The wheels of a stretcher trailer run close beside the casualty's legs, and need covering. Sizes are from the wheel's axis, and sideways from the frame rail's outer face.

- Tyre: 370 mm in diameter, from 29 to 113 mm out.
- Side skirts: flat 1.2 mm steel, one lying on the rail's face, the other outside the tyre. Both are welded to the guard's long edges. The inner one is also welded to the rail and carries the guard; the outer one hangs on the guard.
- Mud flap: 110 mm wide, hung behind the wheel by two M5 screws, 35 mm to each side of the guard's middle and 142 mm above the axis. An 18 mm high strip backs it.
- The trailer may reach 185 mm out from the rail.

It carries only itself, the outer skirt and the flap, through 3 g jolts, but meets stones, mud and bare hands. We fit two to a trailer and build 120 trailers a year.

Nothing heavy rests on it, so 1.2 mm S235 is enough, and it matches the skirts it is welded to. Four folds make a hood of five flats round the tyre. A rolled arch would give the flap no flat to hang on.

The top is 205 mm above the axis. Its inside clears the tyre by 19 mm there and by 24 mm at the sloping flats, so mud can pass. The guard is 410 mm long, and its ends turn down for 26 mm. The rear one takes the 18 mm strip and has two 5.5 mm holes for the flap.

It is 124 mm wide. Between the skirts the tyre has 28 mm of room on the rail side and 12 mm outside, and the whole stays 126 mm out from the rail. The cut edges at both ends are ground, as hands reach them.

CAD program (build123d, mm):

```python
"""Mudguard.

x is forward and z up from the wheel's axis; y = 0 is the guard's middle, 63 mm out from the rail's outer face.
"""

from build123d import *

SIDES = (-1, 1)  # right, left
STANDING = (Align.CENTER, Align.CENTER, Align.MIN)
SKIN = 1.21
SHEET = 1.9
WALL = 2.28
STOUT = 3.04
PLATE = 4.76
BEND_R = {SKIN: 1.5, SHEET: 2, WALL: 2.5, STOUT: 6, PLATE: 6}
CLEAR = {3: 3.4, 4: 4.5, 5: 5.5, 6: 6.6, 8: 9, 10: 11, 12: 13, 16: 17, 20: 21}
MUDGUARD_W, MUDGUARD_TOP, MUDGUARD_END, SKIRT = 124, (50, 205), (205, 158), 26
MUDGUARD_LINE = [(MUDGUARD_END[0], MUDGUARD_END[1] - SKIRT), MUDGUARD_END, MUDGUARD_TOP]
MUDGUARD_LINE += [(-x, z) for x, z in reversed(MUDGUARD_LINE)]
FLAP_SCREW_Y = 35
FLAP_SCREW_Z = 142


def drill(plane, points, diameter, depth):
    """Holes from a plane, along its normal."""
    with Locations(*(plane.location * Pos(p) for p in points)):
        Cylinder(diameter / 2, depth, align=STANDING, mode=Mode.SUBTRACT)


def nearest(sketch, point):
    return sketch.vertices().sort_by_distance((*point, 0))[0]


def folded(points, thickness, plane=Plane.XZ):
    """Section of a bent sheet: one face runs through the points, and the metal lies to their left."""
    ways = [(Vector(b) - Vector(a)).normalized() for a, b in zip(points, points[1:])]
    lefts = [Vector(-way.Y, way.X) for way in ways]
    others = [Vector(p) + (a + b) * (thickness / (1 + a.dot(b))) for p, a, b in zip(points, lefts[:1] + lefts, lefts + lefts[-1:])]
    others = [(p.X, p.Y) for p in others]
    with BuildSketch(plane) as section:
        Polygon(*points, *reversed(others), align=None)
        for point, other, a, b in zip(points[1:], others[1:], ways, ways[1:]):
            outer, inner = (point, other) if a.cross(b).Z > 0 else (other, point)
            fillet(nearest(section, inner), BEND_R[thickness])
            fillet(nearest(section, outer), BEND_R[thickness] + thickness)
    return section.sketch


with BuildPart() as part:
    extrude(folded(MUDGUARD_LINE, SKIN), MUDGUARD_W / 2, both=True)
    drill(Plane.YZ.offset(-MUDGUARD_END[0]), [(s * FLAP_SCREW_Y, FLAP_SCREW_Z) for s in SIDES], CLEAR[5], SKIN)

result = part.part
```
